- Stands still on the fixed neck of a camera head while a motor in the turning fork walks its pinion round it. This rolls the camera.
- Datum: the fork's rear plane; x forward along the neck.
- Pinion: module 0.5, 18 teeth, 20 degrees, from x = 1.5 to 4.5, at 18.5 mm centres.
- Neck: 14.99 mm diameter. A corrugated slip ring, 15 × 16.5 × 5 mm, grips between neck and gear and lets go at 0.85 N m.
- Room: turning parts surround the gear with a 29.6 mm bore from x = 1. From x = 5 the bore narrows to 21 mm. A bearing's inner ring starts at x = 8 and needs 0.6 mm of room to move back in a collision.
- Speed 39 degrees a second; normal torque 0.55 N m.
- Dry nitrogen inside the head.
- 150 a year.

Centres of 18.5 mm and an 18-tooth pinion leave 37 − 9 = 28 mm of pitch diameter, so 56 teeth. The tip diameter is 29 mm, 0.3 mm clear of the bore around it.

The slip ring caps the load: 0.85/0.014 = 61 N on a 3 mm face, about 100 N/mm² at the root. Free-cutting brass carries that, hobs cleanly and doesn't rust, so no hardening follows.

The teeth take only x = 1.5 to 4.5. The slip ring needs 5 mm, so a 20 mm hub runs on through the narrow bore to x = 7.4, which leaves the bearing ring its 0.6 mm of room.

The bore is 16.5 mm for the slip ring. A spring ring alone would not centre the teeth well, so the last 0.8 mm narrows to 15.03 mm and runs on the neck with 0.04 mm of play. This lip also stops the ring from creeping forward. A chamfer at the rear leads the ring in. The teeth are thinned by 0.06 mm for backlash.

The part in build123d (millimetres):

```python
"""Roll gear. Its axis is z, which counts forward from the fork's rear plane, as x does in the brief."""

from math import acos, cos, degrees, dist, pi, radians, sin, tan
from build123d import *

BACKLASH = 0.12
BUMP_ROOM = 0.6
HEAD_M = 0.5
HEAD_GEAR_Z = 56
HEAD_FACE = 3
NECK_D = 15
ROLL_BEARINGS = (-15, 8)
ROLL_RING_D = 16.5
PRESS = 0.03
LEAD_IN = 0.4
SIDES, CUT = (-1, 1), Mode.SUBTRACT


def plan(z):
    """Sketch in x and y."""
    return Plane.XY.offset(z)


def polar(r, angle):
    return r * cos(radians(angle)), r * sin(radians(angle))


def outline(points):
    """A polygon; a third number rounds that corner."""
    with BuildSketch() as sketch:
        Polygon(*[p[:2] for p in points], align=None)
        for u, v, r in [p for p in points if len(p) == 3]:
            fillet(sketch.vertices().sort_by_distance((u, v, 0))[0], r)
    return sketch.sketch


def turn(profile, plane=Plane.XZ, axis=Axis.Z, mode=Mode.ADD):
    """Revolves a half section of (radius, station) points."""
    revolve(plane * outline(profile), axis, mode=mode)


def pad(plane, sketch, amount, mode=Mode.ADD, both=False):
    extrude(plane * sketch, amount, dir=plane.z_dir, both=both, mode=mode)


def ring_seam(d, at=(0, 0)):
    with BuildSketch() as sketch:
        with Locations(at):
            Circle(d / 2)
    return sketch.sketch


def flank_points(module, teeth, backlash):
    """One flank of a 20 degree involute tooth as (radius, half angle), from root to tip."""
    r, involute = module * teeth / 2, lambda a: tan(a) - a
    base, root, tip = r * cos(radians(20)), r - 1.25 * module, r + module
    half = lambda rho: degrees((pi * module / 2 - backlash) / (2 * r) + involute(radians(20)) - involute(acos(min(base / rho, 1))))
    start = max(base, root)
    return [(root, half(root))] * (root < base) + [(start + (tip - start) * k / 4, half(start + (tip - start) * k / 4)) for k in range(5)]


def gear_outline(module, teeth, backlash):
    """A spur gear's section, with a tooth on +x."""
    points, step = flank_points(module, teeth, backlash), 360 / teeth
    (root, foot), (tip, top) = points[0], points[-1]
    edges = []
    for k in range(teeth):
        for s in SIDES:
            side = [polar(r, k * step + s * a) for r, a in points]
            edges += [Edge.make_spline([Vector(p) for p in side[-5:]])] + [Edge.make_line(*side[:2])] * (len(side) > 5)
        edges.append(Edge.make_three_point_arc(*[polar(tip, k * step + a) for a in (-top, 0, top)]))
        edges.append(Edge.make_three_point_arc(*[polar(root, k * step + a) for a in (foot, step / 2, step - foot)]))
    face = Face(Wire(edges))
    return face if face.normal_at().Z > 0 else -face


def rod(*steps, start=0.0, bore=0):
    """The half section of a stepped shaft from start: (diameter, to station[, chamfer before[, chamfer after[, its length, for a cone]]]) for each step; a negative chamfer fills the corner."""
    points, z = [(bore / 2, start)], start
    for d, to, *ends in steps:
        before, after, cone = (*ends, 0, 0, 0)[:3]
        points += [(d / 2 - before, z), (d / 2, z + before)] if before else [(d / 2, z)]
        points += [(d / 2, to - (cone or abs(after))), (d / 2 - after, to)] if after else [(d / 2, to)]
        z = to
    return distinct(points + [(bore / 2, z)])


def tube(outside, inside, start=0.0):
    """The half section of a bored piece; both lists of steps run from start, as for rod."""
    points, z = [], start
    for d, to, *ends in inside:
        before, after, cone = (*ends, 0, 0, 0)[:3]
        points += [(d / 2 + before, z), (d / 2, z + before)] if before else [(d / 2, z)]
        points += [(d / 2, to - (cone or after)), (d / 2 + after, to)] if after else [(d / 2, to)]
        z = to
    return distinct(rod(*outside, start=start)[1:-1] + points[::-1])


def distinct(points):
    return [p for p, q in zip(points, [None, *points]) if q is None or dist(p, q) > 1e-6]


def cut_teeth(module, teeth, z0, z1, backlash=BACKLASH):
    pad(plan(z0), ring_seam(module * (teeth + 4)) - gear_outline(module, teeth, backlash), z1 - z0, CUT)


HEAD_GEAR_D, HEAD_BACKLASH = HEAD_M * (HEAD_GEAR_Z + 2), 0.06
ROLL_GEAR_X, ROLL_GEAR_END = 1.5, ROLL_BEARINGS[1] - BUMP_ROOM
ROLL_RING_END = ROLL_GEAR_END - 0.8
ROLL_GEAR_PROFILE = tube([(HEAD_GEAR_D, ROLL_GEAR_X + HEAD_FACE), (20, ROLL_GEAR_END, 0, 0.3)], [(ROLL_RING_D, ROLL_RING_END, LEAD_IN), (NECK_D + PRESS, ROLL_GEAR_END)], ROLL_GEAR_X)
profile = ROLL_GEAR_PROFILE
teeth = HEAD_GEAR_Z
z = ROLL_GEAR_X

with BuildPart() as gear:
    turn(profile)
    cut_teeth(HEAD_M, teeth, z, z + HEAD_FACE, HEAD_BACKLASH)

result = gear.part
```
